Inside an underwater crawler a 13 kg electronics cylinder stands on two cradles, each 228 mm wide and 20 mm thick, and this part lies between the cradles and two cross bars 38.1 mm wide, ties them together and carries a zinc anode. Measured from the midpoint between the bars (x across, y to the rear), the bars and cradles lie at y = ±165 with M6 bolts at x = ±100, the anode (30 mm across, 56 mm fore and aft) has its M8 screw at (-90, 85), and two filter bags of 152 mm diameter hang past at (±182, -55) and must not be touched. It works in salt water, must let water through when the machine swims up or down, and is needed 20 times a year.

The cradles stand right above the bars, so the cylinder's weight presses straight down through this part onto the bars and hardly bends it. Sheet of 2.28 mm is enough. I choose 5052-H32 for salt water, laser-cut and anodised, with the edges broken because hands reach in here. The anode's seat on the top face, 56 x 30 mm, is masked and stays bare: the oxide insulates, and the zinc protects only metal that it is in electrical contact with.

The plate is 228 x 374 mm: as wide as the cradles, and just past the outer edges of the bars. A window of 130 x 284 mm lets water through and stops 4 mm short of each bar. Round bites of 84 mm radius in both sides leave 8 mm around each bag. The narrowest strip, between bite and window, is 33 mm wide. The bolt holes are 6.6 mm and the anode's is 9 mm, set in the 49 mm strip beside the window.

The model, in build123d:

```python
"""Shelf, drawn where it lies in the crawler: x across, y to the rear, z up.

The midpoint between the bars is at y = 675, and the underside at z = 588.
"""

from build123d import *

CLEAR = {3: 3.4, 4: 4.5, 5: 5.5, 6: 6.6, 8: 9, 10: 11, 12: 13}
THIN_SHEET = 2.28
BAR_W = 38.1
SHELF_BAR_Y = (510, 840)
SHELF_Z, SHELF_T, SHELF_FRONT, SHELF_BACK, SHELF_WINDOW = 588, THIN_SHEET, 488, 862, 130
BAR_SCREW_X = (100, 400)
SHELF_ANODE_AT = (-90, 760)
OUTLET_X = 182
BAG_Y = 620
BAG_D = 152
SADDLE_W = 228
SIDES = (-1, 1)  # left, right
FROM_TOP = (Align.CENTER, Align.CENTER, Align.MAX)


def each(frames, places):
    return [frame * place for frame in frames for place in places]


def sunk(places, depth):
    return each(places, [Pos(0, 0, -depth)])


def holes(places, d, depth):
    with Locations(*sunk(places, -0.2)):
        Cylinder(d / 2, depth + 0.2, align=FROM_TOP, mode=Mode.SUBTRACT)


SADDLE_BOLTS = [Pos(s * BAR_SCREW_X[0], y, SHELF_Z + SHELF_T) for y in SHELF_BAR_Y for s in SIDES]
SHELF_ANODE = Pos(*SHELF_ANODE_AT, SHELF_Z + SHELF_T)

middle, bay = sum(SHELF_BAR_Y) / 2, SHELF_BAR_Y[1] - SHELF_BAR_Y[0] - BAR_W - 8
with BuildPart() as shelf:
    with BuildSketch(Plane.XY.offset(SHELF_Z)):
        with Locations((0, (SHELF_FRONT + SHELF_BACK) / 2)):
            RectangleRounded(SADDLE_W, SHELF_BACK - SHELF_FRONT, 4)
        with Locations((0, middle)):
            RectangleRounded(SHELF_WINDOW, bay, 30, mode=Mode.SUBTRACT)  # lets water pass when it swims
        with Locations(*[(s * OUTLET_X, BAG_Y) for s in SIDES]):
            Circle(BAG_D / 2 + 8, mode=Mode.SUBTRACT)
    extrude(amount=SHELF_T)
    holes(SADDLE_BOLTS, CLEAR[6], SHELF_T)
    holes([SHELF_ANODE], CLEAR[8], SHELF_T)

result = shelf.part
```
